- Job: hold the rear deck of a spraying drone at its height above a side beam, and pass the clamp of the screws from one to the other.
- Datum: the beam's flat top, midway between two screws.
- The beam is 25 mm wide. The deck's underside lies 46 mm above it, parallel.
- Two M5 screws run down from the deck into the beam, 20 mm fore and aft of the datum, with up to 4 kN of clamp each.
- Frame walls stand 27 mm inboard and 14 mm outboard of the datum.
- Two M4 screws of an arm clip come in through the outboard wall, 10 mm fore and aft of the datum and 24 mm above it. Their ends stand 7.2 mm outboard of the datum.
- Inside a drained but damp tray.
- 6,000 a year.

This is a strut in pure compression with two holes, so a piece of flat bar is enough. I take 50 by 12 mm bar in 6061-T6, saw it to 46 mm and drill it in a jig. The saw cut sets the deck's height; nothing else needs machining.

One block for both screws stands by itself during assembly, where two loose sleeves would tip over. With the holes 40 mm apart, 50 mm of length leaves 2.25 mm outside each 5.5 mm hole. The 12 mm width leaves 3.25 mm beside them and stays well within the beam's top and clear of both walls. Its outboard face, 6 mm from the datum, passes the ends of the clip's screws by 1.2 mm, so the bar can't be thicker.

The net section is 552 mm², so 8 kN of clamp presses it with 14 MPa. It is tumbled to take the burrs off.

The part in FreeCAD (millimetres):

```python
"""Deck post. Stands between a beam and the rear deck, whose screws pass through it.."""

import FreeCAD as App
import Part
from FreeCAD import Vector

LOW = 505
HIGH = 551
CLEAR = {3: 3.4, 4: 4.5, 5: 5.5}  # clearance holes for M3 to M5
ROOT_HALF = 23
FRONT_RIM = LOW + ROOT_HALF
REAR_RIM = HIGH + ROOT_HALF
LEG_BOLT = 20
POST_SECTION = (50, 12)

height = REAR_RIM - FRONT_RIM
width, depth = POST_SECTION

post = Part.makeBox(width, depth, height, Vector(-width / 2, -depth / 2, 0))
for x in (-LEG_BOLT, LEG_BOLT):
    post = post.cut(Part.makeCylinder(CLEAR[5] / 2, height, Vector(x, 0, 0)))

result = post
Part.show(result)
```
